We need 300 barrels a year for a short air cylinder that works at up to 1.0 MPa. A 63 mm piston, 40 mm long over its rubber bumpers, travels 7 mm in it, and a switch outside has to read the piston's magnet through the wall. Each end is closed by a cover with a spigot 62.9 mm across and 12 mm long, whose O-ring stands 63.8 mm across before it is pushed in; the piston stops against the spigots. Four 8 mm tie rods on a 60 mm square run past outside and clamp the covers onto the barrel's ends.

The length follows from what has to lie inside: 12 + 40 + 7 + 12 = 71 mm. Both ends are faced square, since the covers seat on them.

The wall must not shield the magnet, so I choose aluminium 6063. An outside of 70 mm leaves a wall of 3.5 mm. At 1.0 MPa it sees 1.0 × 63 / (2 × 3.5) = 9 MPa, and the tie rods still clear it by 3.4 mm.

The O-rings would be cut by a sharp mouth. Each end therefore opens to 64.2 mm over a length of 1.6 mm, wider than the free ring, at about 20 degrees. Outside and bore are turned in one chucking to run true. The bore is then honed and hard anodised, because plain aluminium would wear under the piston's seals.

The part in CadQuery (millimetres):

```python
"""Tube."""

import cadquery as cq

BIG_BORE = 63
TUBE_L = 71

TUBE_D = 70
TUBE_OUT = [(TUBE_D - 0.6, 0), (TUBE_D, 0.3), (TUBE_D, TUBE_L - 0.3), (TUBE_D - 0.6, TUBE_L)]
TUBE_IN = [(BIG_BORE + 1.2, 0), (BIG_BORE, 1.6), (BIG_BORE, TUBE_L - 1.6), (BIG_BORE + 1.2, TUBE_L)]

tube = (
    cq.Workplane("XZ")
    .polyline([(d / 2, z) for d, z in TUBE_OUT + TUBE_IN[::-1]])
    .close()
    .revolve(360, (0, 0), (0, 1))
)

result = tube
```
